Please hold a pouch cell of 7.6 g in a toy quadcopter so that it neither rattles nor drops away from the board above it while the aircraft is still open on the bench. Two equal pieces are planned per aircraft, 400,000 a year.

Datum: the middle of the flight board's underside, x along the cell. The cell's covered top lies 1.45 mm below it, and the cell rests on a hard floor once the body is closed. Its top is flat to 7.9 mm either side of the centreline.

Wires and joints take the rest of the gap. Along the middle they reach 1.8 mm to each side; toward the corners they begin 3.9 mm from the middle in x. The cell's skin is thin and must not be dented.

Foam with adhesive on both faces holds the cell to the board during assembly and pushes it against the floor afterwards. No clip or edge touches the thin skin.

Each pad is 2 mm thick. In the 1.45 mm gap it is squeezed by 0.55 mm, a little over a quarter, so it keeps pressing when cell or shells vary by a few tenths.

Between the wires there is room for 7.8 mm in x and 6.1 mm in y on either side of the middle. The pad takes 7 x 4.5 mm of it, which leaves tolerance for placing by hand. Its corners are rounded to 1 mm. A steel-rule die cuts it from the roll.

The part in FreeCAD (millimetres):

```python
"""Foam tape, not yet squeezed. The origin is the middle of its lower face, which lies on the cell's covered top: 1.45 mm below the brief's datum, and 4.9 mm to one side of it in y for each pad."""

import FreeCAD as App
import Part
from FreeCAD import Vector

TAPE_L = 7
TAPE_W = 4.5
TAPE_T = 2
PAD_CORNER = 1

tape = Part.makeBox(TAPE_L, TAPE_W, TAPE_T, Vector(-TAPE_L / 2, -TAPE_W / 2, 0))
corners = [
    e
    for e in tape.Edges
    if e.BoundBox.ZLength > TAPE_T / 2
]
tape = tape.makeFillet(PAD_CORNER, corners)

result = tape
Part.show(result)
```
